If a robot's control fails, its turret must be stopped at either end of its swing. A block on the fixed base takes the blow; you design what hits it.

Your part sits in the turret's underside, in a blind 25 mm bore, 28 mm deep, 152 mm from the slewing axis. The block's top passes 2 mm below that underside. Its two flanks lean 20° from the vertical, and it is struck from either side. Reach at least 12 mm below the underside, but no more than 40.

The drive's full torque presses with 16 kN. In a crash at speed the force can climb until the block's mild-steel tip shears, at about 110 kN, centred some 10 mm below the underside. The block is then replaced; your part and the turret must be fit to go on. 300 a year.

This must outlast the block, so I size it for 110 kN. At the turret's face the bending is 110,000 × 10 / 1,534 = 717 MPa on a 25 mm shank. Mild steel or plain C45 would bend. Quenched and tempered 42CrMo4, with a yield of about 750 MPa at this size, stays straight, but with little in hand. Whether the turret's bore takes the same blow must be tested.

The head is a cone with the flanks' own 20° slope. It meets the block along a line, not on an edge, and being round it suits both directions and needs no alignment. It reaches 16 mm below the face, so it overlaps the block by 14 mm.

The shank is ground 0.04 mm oversize and pressed in. It is 27 mm long and can't bottom in the bore; a 28 mm collar seats on the turret's face and sets the depth. The corner between shank and collar lies at the very section I sized for the blow, and if it were sharp, a crack could start there. So it has a smooth 0.4 mm radius; the 0.5 mm chamfer at the bore's mouth clears it. The form is wholly round, so it is turned from bar.

CAD program (build123d, mm):

```python
"""Stop pin, drawn on its own axis: z = 0 is the turret's underside, and the shank points up."""

import math
from dataclasses import dataclass
from build123d import *

CENTRE = (0, 0)
PRESS = 0.02
LEAD_IN = 0.5


def point(axis, level, spot=CENTRE):
    u, v = spot
    return Vector({"x": (level, u, v), "y": (u, level, v), "z": (u, v, level)}[axis[-1]])


def sign(axis):
    return -1 if axis[0] == "-" else 1


def half_section(profile, axis="z", spot=CENTRE):
    return Face(Wire.make_polygon([point(axis, level, (spot[0] + d / 2, spot[1])) for d, level in profile]))


def turned(profile, axis="z", spot=CENTRE):
    """A body of revolution from (diameter, level) corners."""
    return Solid.revolve(half_section(profile, axis, spot), 360, Axis(point(axis, 0, spot), point(axis, 1)))


def steps(start, *lands, bore=0):
    """The profile of a stepped shaft: each land is (diameter, the level where it ends)."""
    profile = [(bore, start)]
    for d, end in lands:
        profile += [(d, profile[-1][1]), (d, end)]
    return profile + [(bore, profile[-1][1])]


def chamfered(profile, size=LEAD_IN, but=()):
    """The profile with every outside corner broken, but for those at the levels named."""
    area = sum(a[0] * b[1] - a[1] * b[0] for a, b in zip(profile, profile[1:] + profile[:1]))
    corners, out = [Vector(d / 2, level) for d, level in profile], []
    for before, corner, after in zip(corners[-1:] + corners, corners, corners[1:] + corners[:1]):
        back, on = (before - corner).normalized(), (after - corner).normalized()
        outside = corner.X > 0 and corner.Y not in but and on.cross(back).Z * math.copysign(1, area) > 0.99
        out += [corner + back * size, corner + on * size] if outside else [corner]
    return [(round(2 * p.X, 4), round(p.Y, 4)) for p in out]


@dataclass
class Bore:
    """A flat-bottomed bore with a lead-in; its mouth faces along the axis."""
    d: float
    axis: str
    mouth: float
    floor: float
    spot: tuple = CENTRE
    lead_in: float = LEAD_IN

    def solid(self):
        lip = [(self.d + 2 * self.lead_in, self.mouth)] if self.lead_in else []
        wall = [(self.d, self.mouth - sign(self.axis) * self.lead_in), (self.d, self.floor)]
        return turned([(0, self.mouth), *lip, *wall, (0, self.floor)], self.axis, self.spot)


STOP_SLOPE = math.radians(20)
TURRET_UNDER = 296
STOP_PIN_SEAT, STOP_PIN_D, STOP_PIN_H = Bore(25, "-z", TURRET_UNDER, TURRET_UNDER + 28, (152, 0)), 28, 16  # its cone has the slope of the block
STOP_PIN_SHANK = (STOP_PIN_SEAT.d + 2 * PRESS, 0, 27)
STOP_PIN_ROOT_R = 0.4  # between shank and collar, where the blow bends the pin most; the chamfer at the bore's mouth clears it
STOP_PIN_TIP = STOP_PIN_D - 2 * (STOP_PIN_H - 3) * math.tan(STOP_SLOPE)
STOP_PIN = chamfered([(0, -STOP_PIN_H), (STOP_PIN_TIP - 2, -STOP_PIN_H), (STOP_PIN_TIP, 1 - STOP_PIN_H), (STOP_PIN_D, -2), (STOP_PIN_D, 0), *steps(0, STOP_PIN_SHANK[::2])[1:]])

with BuildPart() as pin:
    section = half_section(STOP_PIN)
    root = [v for v in section.vertices() if abs(v.Z) < 0.001 and v.X < STOP_PIN_SEAT.d / 2 + LEAD_IN]
    revolve(section.fillet_2d(STOP_PIN_ROOT_R, root), Axis.Z)

result = pin.part
```
